This is the replaceable contact of a 200 A transformer socket; line crews change it from outside with inch sockets and hex keys. 100,000 are needed a year.

Interfaces, in mm deep from the socket's mouth:
- Bushing insert: female 3/8-16 thread. Its contact bears on a face at 53.1, and the male thread stands 14 above that face. Tightened to 20 N·m; pulled outward with 890 N.
- Fixed copper post: male 7/16-14, from 61.8 to 70.5, with a nylon locking pellet in its thread. Its flat shoulder is at 72.4.
- Live bore round the post: 16.6 across, starting at 57. Above it the cavity is about 40 across.

It must also:
- stay on the post when the insert is unscrewed, so it is set to 27 N·m;
- break before the post, which yields at about 36 N·m, if an insert is overtightened;
- let the broken end be backed out of the insert.

The piece needs copper's conductivity and more strength than pure copper, so I choose CuCr1Zr, turned from 5/8 in hexagon bar. The bar's own flats, left 3.5 mm long just above the bore, take the socket. Below them a 15.6 mm barrel clears the bore by 0.5 mm.

The barrel is tapped 7/16-14 and seats on the post's shoulder. With about 3 N·m lost in the pellet, setting presses the barrel onto the shoulder with 10.8 kN, or 124 MPa on the barrel's smallest section of 87 mm².

Between hexagon and insert thread is a 7.5 mm neck, which also serves as thread relief. With the key hole through it, 37 mm² remains, the least anywhere, so it breaks first. It is estimated to yield from 23 N·m of insert torque, a thin margin over 20 that needs testing. Setting torque enters at the hexagon and never loads the neck.

The key hole is 2.8 mm across flats. After a break, a 7/64 in key enters the tip and backs it out.

CAD program (OpenSCAD, mm):

```openscad
// Stud. z is the depth from the socket's mouth, so the insert's thread is drawn at the bottom.

$fn = 96;
eps = 0.01;

DATUM = 53.1;
DRAFT = 1;
TERMINAL_D = 9.525;
JOINT_D = 11.11;
CHAMFER = 1.2;
HEAD_Z = 72.4;
STUD_Z = 39;
STUD_NECK_Z = 50.6;
STUD_NECK_D = 7.5;
STUD_NECK_ROUND = 0.6;
HEX_AF = 15.875;
HEX_T = 3.5;
HEX_BEVEL = 30;
BARREL_D = 15.6;
TAP_DRILL_D = 9.35;
TAP_DRILL_Z = 56.2;
TAP_Z = 59;
DRILL_POINT = 140;
COUNTERBORE_D = 11.5;
COUNTERBORE_Z = 70.2;
KEY_AF = 2.8;
KEY_RELIEF_D = 3.3;
KEY_Z = 47;

// How far a slanted edge moves over its height: for the hexagon's bevel and the drill points.
function lean(height, angle = DRAFT) = height * tan(angle);

// Points of an arc about (x, y), from one angle to another.
function arc(x, y, radius, from, to, steps = $fn / 4) =
    [for (i = [0:steps]) let (a = from + (to - from) * i / steps)
        [x + radius * cos(a), y + radius * sin(a)]];

module hexagon(af) {
    circle(d = af / cos(30), $fn = 6);
}

point = 90 - DRILL_POINT / 2;
corner_r = HEX_AF / 2 + 1.5;
bevel = lean(corner_r - BARREL_D / 2, HEX_BEVEL);
neck_round_x = STUD_NECK_D / 2 + STUD_NECK_ROUND;

module half() {
    polygon(concat(
        [
            [KEY_RELIEF_D / 2, STUD_Z],
            [TERMINAL_D / 2 - CHAMFER, STUD_Z],
            [TERMINAL_D / 2, STUD_Z + CHAMFER],
            [TERMINAL_D / 2, STUD_NECK_Z]
        ],
        arc(neck_round_x, STUD_NECK_Z + STUD_NECK_ROUND, STUD_NECK_ROUND, 270, 180),
        arc(neck_round_x, DATUM - STUD_NECK_ROUND, STUD_NECK_ROUND, 180, 90),
        [
            [BARREL_D / 2, DATUM],
            [corner_r, DATUM + bevel],
            [corner_r, DATUM + HEX_T],
            [BARREL_D / 2, DATUM + HEX_T],
            [BARREL_D / 2, HEAD_Z],
            [COUNTERBORE_D / 2, HEAD_Z],
            [COUNTERBORE_D / 2, COUNTERBORE_Z],
            [JOINT_D / 2, COUNTERBORE_Z],
            [JOINT_D / 2, TAP_Z],
            [TAP_DRILL_D / 2, TAP_Z],
            [TAP_DRILL_D / 2, TAP_DRILL_Z],
            [0, TAP_DRILL_Z - lean(TAP_DRILL_D / 2, point)],
            [0, KEY_Z + lean(KEY_RELIEF_D / 2, point)],
            [KEY_RELIEF_D / 2, KEY_Z]
        ]
    ));
}

module stud() {
    intersection() {
        rotate_extrude() half();
        // the bar's flats, and the key's hole through the neck
        translate([0, 0, STUD_Z - eps])
            linear_extrude(HEAD_Z - STUD_Z + 2 * eps)
                difference() {
                    hexagon(HEX_AF);
                    hexagon(KEY_AF);
                }
    }
}

stud();
```
